Two parallel shafts carry the tool plate of an air-driven slide; this is one of them. Datum: its front end, flush with the tool face.
- The plate is 38.1 mm thick and clamps the front end. An 8 mm spring pin crosses the shaft at 19.05 mm.
- Two plain bushings with PTFE lining guide it. At rest their centres lie 65 and 222 mm from the datum, and the rear one ends at 241 mm.
- The shaft then moves 228.6 mm forward and must stay in both bushings.
- Its share of the payload is 50 N at the tool face. Bending may let the face drop 0.3 mm at most, fully out.
- Length up to 600 mm. Chips and dust reach the surface.
- 1,000 a year.

Fully out, the load hangs 294 mm ahead of the front bushing. At 25.4 mm diameter the drop is 50 x 294² x (294 + 157) / (3 x 205,000 x 20,400) = 0.16 mm. A 3/4 inch shaft would give 0.49 mm and fail.

Bought hardened and ground shafting already has the surface that a plain bushing wants, so the shop only saws it, chamfers both ends by 0.8 mm to pass wipers and bushings, and drills the pin hole. That hole goes through hard steel and needs a carbide drill. It sits in the middle of the clamp, outside the free span. Blackening adds about a micrometre, which leaves the fit alone.

The length is 533.4 mm. At full stroke 63 mm still stands behind the rear bushing.

The part in CadQuery (millimetres):

```python
"""Guide shaft."""

import cadquery as cq

INCH = 25.4
SHAFT_D = INCH
SHAFT_L = 21 * INCH
SHAFT_CHAMFER = 0.8
PLATE_T = 1.5 * INCH
PIN_D = 8

pin_hole = (
    cq.Workplane("XZ", origin=(0, 0, PLATE_T / 2))
    .circle(PIN_D / 2)
    .extrude(SHAFT_D, both=True)
)

shaft = (
    cq.Workplane("XY")
    .circle(SHAFT_D / 2)
    .extrude(SHAFT_L)
    .edges("%CIRCLE")
    .chamfer(SHAFT_CHAMFER)
    .cut(pin_hole)
)

result = shaft
```
